- Holds a motor cartridge against the front face of its holder; that face is z = 0 and distances run forwards.
- The cartridge has a collar 31 mm across and 3 thick on that face. Its nose, 25.4 across, goes on to z = 23.
- The holder is 42 mm across, with two side flats 36 apart. It has four M3 threads, 6.5 deep, at the corners of a 25.5 mm square.
- Screws: M3 x 12 socket head, 5.5 mm heads.
- Loads on the cartridge: 50 N towards the holder, 49 N sideways at 41 mm ahead of the holder's face, and 0.09 N m of motor torque. The nose also gives off heat.
- Nothing may stand outside a 48 mm circle.
- Flood coolant; 300 a year.

All the screw force should reach the collar, so the flange must never touch the holder. Its recess is 31.2 mm across and 2.7 deep over a 3 mm collar, which keeps a 0.3 mm gap open. With a 6 mm plate the M3 x 12 screws then engage 5.7 mm, inside the 6.5 mm thread.

Free-cutting stainless 303 suits the coolant and turns easily from bar. Ribs and bore come in one chucking, the recess in a second.

Ahead of the plate a 35.5 mm hub surrounds the nose, with three grooves 2 wide and 1.5 deep that add surface for heat. The hub would cover the screws, so four scallops with 3.5 mm corner radii are milled down to the plate and clear the heads by 0.75. The plate stays within the holder's 42 mm outline and 36 mm flats, with a second pair of flats 38 apart, so no edge stands proud at the joint.

CAD program (CadQuery, mm):

```python
"""Clamp flange. z = 0 is the hub's front face and z runs back towards the holder, whose face lies at z = 15.8."""

from math import cos, radians, sin, sqrt
import cadquery as cq


def steps(*rows, edge=0.3, bore=False):
    """Outline of a stepped shaft or bore from z = 0: rows are (diameter, end); outside edges are broken."""
    side = -1 if bore else 1
    points, start = [], 0
    for k, (d, end) in enumerate(rows):
        broken = d - 2 * side * edge
        rises = k == 0 or side * (d - rows[k - 1][0]) > 2 * edge + 0.05
        falls = k == len(rows) - 1 or side * (d - rows[k + 1][0]) > 2 * edge + 0.05
        points += [(broken, start), (d, start + edge)] if rises else [(d, start)]
        points += [(d, end - edge), (broken, end)] if falls else [(d, end)]
        start = end
    return points


def circle_of(diameter, count, start=0):
    """Evenly spaced (x, y) places on a circle."""
    angles = [radians(start + 360 * k / count) for k in range(count)]
    return [(diameter / 2 * cos(a), diameter / 2 * sin(a)) for a in angles]


DRAW_GAP = 0.3  # stays open between the flange and the holder, so that the screws clamp
SCREW_CLEAR = 3.4
HOLDER_D = 42
HOLDER_FLATS = 36
CLAMP_PITCH = 25.5
CLAMP_SCREWS = circle_of(CLAMP_PITCH * sqrt(2), 4, 45)
PLATE_T, PLATE_H, CLAMP_L, RIB_D, SCALLOP_R, NOSE_D = 6, 38, 15.5, 35.5, 3.5, 25.4
RIB_GROOVES, RIB_GROOVE_W, RIB_ROOT = [2 + 2.8 * k for k in range(3)], 2, 32.5
COLLAR_D, COLLAR_L = 31, 3  # on the motor cartridge
CLAMP_OUT = steps((RIB_D, CLAMP_L - PLATE_T), (HOLDER_D, CLAMP_L), edge=0.2)
CLAMP_IN = steps((NOSE_D + 0.1, CLAMP_L + DRAW_GAP - COLLAR_L), (COLLAR_D + 0.2, CLAMP_L), edge=0.2, bore=True)


def turned(outline):
    """The solid between an outline and the axis."""
    points = [(0, outline[0][1]), *[(d / 2, z) for d, z in outline], (0, outline[-1][1])]
    return cq.Workplane("XZ").polyline(points).close().revolve(360, (0, 0), (0, 1))


def bush(outside, inside):
    return turned(outside).cut(turned(inside))


# grooves between the cooling ribs
grooves = (
    cq.Workplane("XZ")
    .pushPoints([(RIB_D / 2, z) for z in RIB_GROOVES])
    .slot2D(RIB_D - RIB_ROOT, RIB_GROOVE_W)
    .revolve(360, (0, 0), (0, 1))
)

# scallops for the screw heads
scallops = (
    cq.Workplane("XY")
    .rarray(2 * (CLAMP_PITCH - SCALLOP_R), 2 * (CLAMP_PITCH - SCALLOP_R), 2, 2)
    .rect(CLAMP_PITCH, CLAMP_PITCH)
    .extrude(CLAMP_L - PLATE_T)
    .edges("|Z")
    .fillet(SCALLOP_R)
)

screw_holes = cq.Workplane("XY").pushPoints(CLAMP_SCREWS).circle(SCREW_CLEAR / 2).extrude(CLAMP_L)

flange = (
    bush(CLAMP_OUT, CLAMP_IN)
    .cut(grooves)
    .intersect(cq.Workplane("XY").rect(HOLDER_FLATS, PLATE_H).extrude(CLAMP_L))
    .cut(scallops)
    .cut(screw_holes)
)

result = flange
```
